- Third link in a servo's reduction: a compound gear that must turn round a fixed post.
- Heights from its underside.
- Post inside it: 7.05 mm across at the underside, tapering to 6.9 mm at 1.3 mm, then at most 4.6 mm up to 4.4 mm. A hardened 1.49 mm pin rises from the post on the gear's axis.
- A brass bush face lies at 8.5 mm.
- Driven by a 13-tooth pinion, module 0.25, profile shift 0.5, at 8.9 mm, up to 1.2 mm high. Reduction about 4.5.
- Drives a 47-tooth wheel, module 0.3, shift -0.18, at 8.9 mm, spanning 6.1 to 8.4 mm. Reduction about 3.9.
- On the axis of those two mates a pinion 6.1 mm across also turns, from 1.5 mm up.
- Passes 0.35 N m at stall, greased. Bores under 2 mm can be drilled but not reamed or ground.
- 20,000 a year.

The post fills the space where a hub would be, so the gear becomes a dome. Its 58-tooth wheel, 1.1 mm thick, is the rim. A shell 9.8 mm across with a 1.1 mm wall rises over the post, clearing its sides by at least 0.3 mm, and a 12-tooth pinion stands on the 1.2 mm crown.

Machining that from bar would take many steps. Metal injection moulding forms it over one core, in 16MnCr5, which is then case-hardened. The pinion needs it: 0.35 N m at 1.81 mm is 193 N.

Only the upper 3.9 mm of the gear can run on the pin. The 1.5 mm bore is too small to ream, so it is drilled twice before hardening. That leaves 0.01 mm of play where the drill cuts to size. It can cut some 0.04 mm wide, so after hardening each gear is tried on its pin, and on a 1.52 mm gauge pin that must not enter.

Between this bore and the pinion's roots there is 0.8 mm of steel, more than a tooth's depth, so the rim backs the teeth.

The model, in CadQuery:

```python
"""Second gear."""

import math
import cadquery as cq

steep = 3.0  # degrees, on low steps
stage_centres = 8.9
pressure_angle, backlash = 20.0, 0.025
fast_backlash = 0.05  # of the first two stages, where it hardly shows at the horn; their wheels' teeth are thinned for it
addendum, dedendum, root_fillet = 0.9, 1.2, 0.38  # in modules; cut short, the hardened tips keep a land of at least 0.5 module


def involute(angle):
    return math.tan(angle) - angle


def wheel_for(pinion, teeth, centres):
    """The wheel that meshes with this pinion at the given centre distance."""
    module, count, shift = pinion
    angle = math.radians(pressure_angle)
    working = math.acos(module * (count + teeth) / 2 * math.cos(angle) / centres)
    return module, teeth, (involute(working) - involute(angle)) * (count + teeth) / (2 * math.tan(angle)) - shift


pinion_1 = (0.25, 13, 0.5)
pinion_2 = (0.3, 12, 0.35)
wheel_2 = wheel_for(pinion_1, 58, stage_centres)
gear_2_z, wheel_2_t, dome_h, dome_hollow, dome_d, dome_wall = 27.5, 1.1, 5.7, 4.5, 9.8, 1.05
gear_top = 35.9
short_bore = 1.5


def polar(radius, angle):
    return radius * math.cos(angle), radius * math.sin(angle)


def tip_radius(gear):
    module, teeth, shift = gear
    return module * (teeth / 2 + shift + addendum)


def spur_outline(gear, thin=backlash / 2, z=0.0):
    """Involute teeth with filleted roots, the first one on +x; thin is this gear's share of the backlash."""
    module, teeth, shift = gear
    angle, tip, rho = math.radians(pressure_angle), tip_radius(gear), root_fillet * module
    base, root = module * teeth / 2 * math.cos(angle), tip - (addendum + dedendum) * module

    def half(radius):
        return (math.pi / 2 + 2 * shift * math.tan(angle) - thin / module) / teeth + involute(angle) - involute(math.acos(base / radius))

    # the fillet's centre lies at the angle foot; where it meets the flank below the base circle, the flank is radial
    reach = math.sqrt((root + rho) ** 2 - rho ** 2)
    if reach > base:
        start, foot = math.hypot(base, math.sqrt((root + rho) ** 2 - base ** 2) - rho), half(root + rho) + rho / base
    else:
        start, foot = reach, half(base) + math.asin(rho / (root + rho))
    flank = max(start, base)
    middle = flank + 0.4 * (tip - flank)
    pitch = 2 * math.pi / teeth
    outline = cq.Workplane("XY", origin=(0, 0, z)).moveTo(*polar(root, -foot))
    for here in (k * pitch for k in range(teeth)):
        outline = outline.radiusArc(polar(start, here - half(flank)), rho)
        if start < flank:
            outline = outline.lineTo(*polar(flank, here - half(flank)))
        outline = (
            outline.threePointArc(polar(middle, here - half(middle)), polar(tip, here - half(tip)))
            .threePointArc(polar(tip, here), polar(tip, here + half(tip)))
            .threePointArc(polar(middle, here + half(middle)), polar(flank, here + half(flank)))
        )
        if start < flank:
            outline = outline.lineTo(*polar(start, here + half(flank)))
        outline = (
            outline.radiusArc(polar(root, here + foot), rho)
            .threePointArc(polar(root, here + pitch / 2), polar(root, here + pitch - foot))
        )
    return outline.close()


wheel = spur_outline(wheel_2, fast_backlash - backlash / 2).extrude(wheel_2_t)
dome = (
    cq.Workplane("XY", origin=(0, 0, wheel_2_t))
    .circle(dome_d / 2)
    .extrude(dome_h - wheel_2_t, taper=steep)
    .faces(">Z")
    .edges()
    .fillet(1.0)
)
pinion = spur_outline(pinion_2, z=dome_h).extrude(gear_top - gear_2_z - dome_h)
hollow = cq.Workplane("XY").circle(dome_d / 2 - dome_wall).extrude(dome_hollow, taper=steep)
bore = cq.Workplane("XY").circle(short_bore / 2).extrude(gear_top - gear_2_z)

result = wheel.union(dome).union(pinion).cut(hollow).cut(bore)
```
